Design the upright nearest the middle of a bird cage's back wall; there are two per cage, so 40,000 a year. Heights are from the floor. It is fixed to level 3 mm wires centred at 595, 634, 718, 893, 1,020, 1,150 and 1,274 mm, and at the top to a 3 mm arch whose centre is at 1,393.5 mm where the bar meets it. Its neighbours stand at 17 mm pitch. Cockatiels and lovebirds climb on it and pry at it: allow 3 N sideways on each of two neighbours at once, with the gap staying under 17 mm. It is chewed and washed, and zinc is not allowed.

The longest free length is 175 mm, between the wires at 718 and 893 mm, and prying there sets the thickness. With 2 mm wire the gap starts at 15 mm. Each bar bends 3 × 175³ / (192 × 205,000 × 0.785) = 0.5 mm, so two pried apart leave 16 mm. Wire of 1.5 mm would start at 15.5 mm and open to nearly 19 mm.

So it is a plain straight length of 2 mm mild steel wire, straightened and cut from coil. It is resistance welded at every crossing and powder coated with the wall, with no zinc underneath. I let each end run 1.5 mm past the centre of its last crossing. That is the half-thickness of a 3 mm wire, so at the bottom rail the end finishes flush. The cut length is 801.5 mm.

CAD program (FreeCAD, mm):

```python
"""Back bar 1. The n-th bar from the middle; z = 0 is its lower end, 593.5 mm above the floor."""

from math import sqrt
import FreeCAD as App
import Part
from FreeCAD import Vector

BAR = 2
PITCH = 17
TRIM = 1.5                              # a wire's end past its last weld
CORNER = 13.5 * PITCH                   # corner posts from the middle, and the dome's radius
GRID = [(n - 12.5) * PITCH for n in range(26)]
ARCH_GRID = GRID[13:]
DOME = 1164
BACK_RAILS = (595, 634, 718)


def arch_height(x):
    return DOME + round(sqrt(CORNER**2 - x**2) * 2) / 2


n = 1
bottom = BACK_RAILS[0]
top = arch_height(ARCH_GRID[n - 1])
d = BAR

result = Part.makeCylinder(d / 2, top - bottom + 2 * TRIM)
Part.show(result)
```
